- Job: catch cans and bottles sold by a vending vehicle, and offer them to a hand that reaches in from the front.
- Datum: the cabinet floor's surface at its front edge; X along the front from the left end of a well in the floor, Y inward, Z up.
- Well: X 0 to 466, Y 27 to 195, down to Z = -69.
- Drain in the well's bottom: a bore of 16 mm, centred at X = 446, Y = 127.
- Goods fall from trays behind Y = 257 and from a belt at the left end. The tallest stands 225 mm.
- A shutter closes above, its underside at Z = 173.
- Flat plates, 1.2 mm thick, close both ends.
- A lock and a switch stand at the front, 1 to 1.5 mm above the floor, on M4 studs at Y = 14, X = 271, 311, 329 and 407.
- Their leads come through the back at X = 426, Z = 116.
- Spills and condensation must drain.
- 300 a year.

A 225 mm bottle does not fit between floor and shutter, which are 173 mm apart, so the bin dips to the bottom of the well. That gives 241 mm over its own sheet at the drain, and 236 mm at the left end, where the bottom lies 5 mm higher.

One strip of 1.2 mm DC01, cut and folded, makes the whole trough, 462 mm long, so the end plates still fit in the well.

- The front flange lies on the cabinet floor. It carries the lock and the switch, whose stud holes are cut with the blank.
- The bottom is 104 mm wide at the drain's end and 108 mm at the left end, so a can lies flat within reach.
- Behind it the sheet climbs at about 48 degrees, which rolls goods toward the hand. It then stands upright to Z = 154, just in front of the trays.
- A 6 mm hole in the bottom drains spills, and one of 16 mm passes the leads. The larger one takes a push-in rubber grommet with a bore of 10 mm, fitted after coating, because its bare edge would chafe the leads on the road.
- The bottom falls by 5 mm from its left end to its right, where the drain hole is. In a level one, a layer about 2 mm deep, some 0.1 litre, could stay. The 236 mm at the high end are still enough for the bottle. The two folds beside the bottom run slightly aslant, so their lines are marked on the blank when it is cut. The end plates reach down to the well's bottom, and so close the raised end too.

The end plates are welded on before powder coating, so the seams are coated too.

The part in FreeCAD (millimetres):

```python
"""Pickup bin. Its ledge lies on the cabinet's floor, and carries the flap's lock and switch.

The origin is the vehicle's: the brief's datum lies at X = 54, Y = -432, Z = 624.
"""

import math

import FreeCAD as App
import Part
from FreeCAD import Vector

WALL = 3
LAND_Y = 435
HEADER_Z = 1277
LINER = 1


def holes(d, axis, start, end, spots):
    """Cylinders along an axis, from start to end; the spots are full points, less their place on that axis."""
    way = {"y": Vector(0, 1, 0), "z": Vector(0, 0, 1)}[axis]
    bases = [Vector(u, start, v) if axis == "y" else Vector(u, v, start) for u, v in spots]
    return [Part.makeCylinder(d / 2, end - start, base, way) for base in bases]


def shape(*corners):
    """A closed wire through (point, radius) corners; the last corner is sharp."""
    points = [c[0] for c in corners]
    edges = []
    at = points[-1]
    for k, (point, radius) in enumerate(corners):
        if not radius:
            edges.append(Part.LineSegment(at, point).toShape())
            at = point
            continue
        back_way = (points[k - 1] - point).normalize()
        next_way = (points[(k + 1) % len(points)] - point).normalize()
        half = back_way.getAngle(next_way) / 2
        reach = radius / math.tan(half)
        start, end = point + back_way * reach, point + next_way * reach
        middle = point + (back_way + next_way).normalize() * (radius / math.sin(half) - radius)
        edges.append(Part.LineSegment(at, start).toShape())
        edges.append(Part.Arc(start, middle, end).toShape())
        at = end
    return Part.Wire(edges)


def folded(x, points, t, r):
    """The section of bent sheet: t thick to the left of the line through the points, inside radius r."""
    line = [Vector(x, *p) for p in points]
    ways = [(b - a).normalize() for a, b in zip(line, line[1:])]
    left = [Vector(0, -w.z, w.y) for w in ways]
    near, far = [(line[0], 0)], [(line[0] + left[0] * t, 0)]
    for k in range(1, len(line) - 1):
        turns_left = ways[k - 1].cross(ways[k]).x > 0
        mitre = (left[k - 1] + left[k]) * (1 / (1 + left[k - 1].dot(left[k])))
        near.append((line[k], r + t * turns_left))
        far.append((line[k] + mitre * t, r + t * (not turns_left)))
    return shape(*near, (line[-1], 0), (line[-1] + left[-1] * t, 0), *far[::-1])


BEAM_Z = 555
DECK_Z = 595
DECK_T = 3
DECK_TOP = DECK_Z + DECK_T
CAGE_Y, CAGE_Z = LAND_Y - WALL, HEADER_Z - 2  # the outer face of the cage round the cabinet; the underside of its top rails
FOAM = 25
ROOM_X, ROOM_Y, ROOM_Z = (-800, 530), (-CAGE_Y, LAND_Y - FOAM - 2 * LINER), (DECK_TOP + FOAM + LINER, CAGE_Z - FOAM - LINER)
LEVELS = (820, 980)
TRAY_FRONT = -175
TRAY_T = 1.2
BIN_X, BIN_BACK, BIN_LEADS = (56, ROOM_X[1] - 12), TRAY_FRONT - 2, (480, 740)
BIN_FLOOR, BIN_FLOOR_Y, BIN_KNEE = BEAM_Z, (-404, -300), ROOM_Z[0] + 70
BIN_FALL = 5  # of the bottom, from its left end to the drain's end
BIN_DRAIN = (500, BIN_FLOOR_Y[1] - 5)
LEDGE_Z = LEVELS[0] - 42
FENCE_Y = ROOM_Y[0] + 2
FLAP_BOLT_AT = (392, -418, 662)
FLAP_SWITCH_AT = (345, *FLAP_BOLT_AT[1:])
LOCK_STUDS, SWITCH_STUDS = ((-9, 0), (69, 0)), ((-20, 0), (20, 0))
BIN_STUDS = [(at[0] + u, at[1] + v) for at, studs in ((FLAP_BOLT_AT, LOCK_STUDS), (FLAP_SWITCH_AT, SWITCH_STUDS)) for u, v in studs]

ledge, (front, back) = ROOM_Z[0], BIN_FLOOR_Y


def trough(x, rise):
    """The section where the bottom is raised so far; its rear fold moves up the slope, which thus stays flat."""
    foot = back + rise * (BIN_BACK - back) / (BIN_KNEE - BIN_FLOOR)
    return folded(x, [(FENCE_Y, ledge), (front, ledge), (front, BIN_FLOOR + rise), (foot, BIN_FLOOR + rise), (BIN_BACK, BIN_KNEE), (BIN_BACK, LEDGE_Z)], TRAY_T, TRAY_T)


p = Part.makeLoft([trough(x, rise) for x, rise in zip(BIN_X, (BIN_FALL, 0))], True, True)
cuts = holes(16, "y", TRAY_FRONT - 20, TRAY_FRONT, [BIN_LEADS])  # takes a push-in grommet with a bore of 10
cuts += holes(4, "z", ledge - TRAY_T, ledge + 2 * TRAY_T, BIN_STUDS)
cuts += holes(6, "z", BIN_FLOOR, BIN_FLOOR + BIN_FALL + TRAY_T, [(BIN_DRAIN[0], BIN_DRAIN[1] - 5)])

result = p.cut(cuts)
Part.show(result)
```
